Students handle this training quadcopter while its propellers may turn. Each propeller needs a cover above it that keeps a pressing hand off the blades and lets the air in.

Requirements, from the rotor axis and the plane of the post tops:
- Three posts, 6 mm across, at radius 83.5 mm and 120° apart, each with an M3 thread 8 mm deep. M3 x 12 screws are in stock.
- The propeller is 152.4 mm across; its blades run about 6.5 mm below the post tops, and the motor's shaft ends 1 mm below them.
- A thumb pressing with 45 N anywhere must not bring the guard onto the blades.
- A hand leaning with 90 N must not break it.
- The next rotor axis is 200 mm away.
- 400 a year, with no money for moulds.

Stiffness decides this part, since only 6.5 mm separate it from the blades. It is 7 mm thick PETG, printed flat and solid so that the beads run along ring and braces. I estimate that 45 N sinks a brace by 1.6 mm and the rim by 2.9 mm, still to be tested. Half the thickness would sink eight times as far and touch.

The ring is 167 mm outside and 155 mm inside, so it lies just beyond the blade tips and leaves their air free. Three braces, 5 mm wide, cross it 48.1 mm from the axis. Their ends meet the ring near the posts, which take the load directly, and fillets of 11 mm strengthen those corners.

Ring and braces alone would carry a thumb but not keep a hand out: the middle opening would be 91 mm wide and the three outer ones 27 mm, so fingers would reach the blades, 13.5 mm below the guard's top. A grille printed in one with them therefore fills these openings. Its bars are 1.2 mm wide and 5.8 mm high, and leave openings 6 mm square. The blades run 12.3 mm below its top, where ISO 13857 asks for 5 mm behind such openings.

The shaft's end is nearer than the blades, so the grille is closed over it and hollowed by 4 mm from below, which leaves 5 mm of room. I reckon the middle as a grid 100 mm square that rests on its edges, with a stiffness of 4,880 N mm: a thumb sinks it by 0.022 x 45 N x (100 mm)² / 4,880 N mm = 2.0 mm, and the braces give another 0.5 mm. That leaves 2.5 mm above the shaft and 4 mm above the blades. A hand's 90 N lies on about ten bars each way, 4.5 N on each. Over a span of 120 mm that makes 135 N mm, or 20 MPa, and PETG bears about 45 MPa.

The grille weighs about 38 g, so the four add 150 g to a craft of 1.3 kg and shorten its flight. It covers 31% of the openings. Its sag toward the shaft and the thrust it costs are still to be tested.

Lugs of 5 mm radius surround the 3.6 mm screw holes. An M3 x 12 screw then enters the post by 5 mm. The top edges of ring and braces are rounded by 1 mm for the hand; those of the grille, 1.2 mm lower, stay sharp.

The model, in build123d:

```python
"""Guard."""

import math
from build123d import *

ON = (Align.CENTER, Align.CENTER, Align.MIN)
M3_PRINTED = 3.6
POST_R, LUG_R = 83.5, 5
GUARD_R, GUARD_BORE_R = 83.5, 77.5
GUARD_T = 7  # a thumb's 45 N sinks a brace by 1.6 and the rim by 2.9, and the blades run 6.5 below
BRACE_AT, BRACE_W, GUSSET_R = 48.1, 5, 74
GRILLE_R, GRILLE_T, BAR_W, BAR_PITCH, BARS = 80, 5.8, 1.2, 7.2, 21  # openings 6 square keep fingers off the blades
SHAFT_ROOM_D, SHAFT_ROOM_H = 12, 4  # hollow under the grille's closed middle, for the shaft's end and its nut


def at_radius(vertices, radius, centre=(0, 0)):
    return [v for v in vertices if abs(math.dist((v.X, v.Y), centre) - radius) < 0.01]


with BuildSketch() as middle:
    RegularPolygon(BRACE_AT - BRACE_W / 2, 3, major_radius=False)
    Circle(GUSSET_R, mode=Mode.INTERSECT)
    fillet(middle.vertices(), 11)
with BuildSketch() as segments:
    Circle(GUARD_BORE_R)
    RegularPolygon(BRACE_AT + BRACE_W / 2, 3, major_radius=False, mode=Mode.SUBTRACT)
    fillet(segments.vertices(), 4)
with BuildPart() as guard:
    with BuildSketch() as plan:
        Circle(GUARD_R)
        with PolarLocations(POST_R, 3):
            Circle(LUG_R)
        fillet(at_radius(plan.vertices(), GUARD_R), LUG_R)
        add([middle.sketch, segments.sketch], mode=Mode.SUBTRACT)
    extrude(amount=GUARD_T)
    fillet(guard.edges().group_by(Axis.Z)[-1], 1)
    chamfer(guard.edges().group_by(Axis.Z)[0], 0.3)
    with BuildSketch() as grille:  # its bars end inside the ring, below the rounded edges
        with GridLocations(0, BAR_PITCH, 1, BARS):
            Rectangle(2 * GRILLE_R, BAR_W)
        with GridLocations(BAR_PITCH, 0, BARS, 1):
            Rectangle(BAR_W, 2 * GRILLE_R)
        Rectangle(2 * BAR_PITCH, 2 * BAR_PITCH)
        Circle(GRILLE_R, mode=Mode.INTERSECT)
    extrude(amount=GRILLE_T)
    Cylinder(SHAFT_ROOM_D / 2, SHAFT_ROOM_H, align=ON, mode=Mode.SUBTRACT)
    with PolarLocations(POST_R, 3):
        Cylinder(M3_PRINTED / 2, GUARD_T, align=ON, mode=Mode.SUBTRACT)

result = guard.part
```
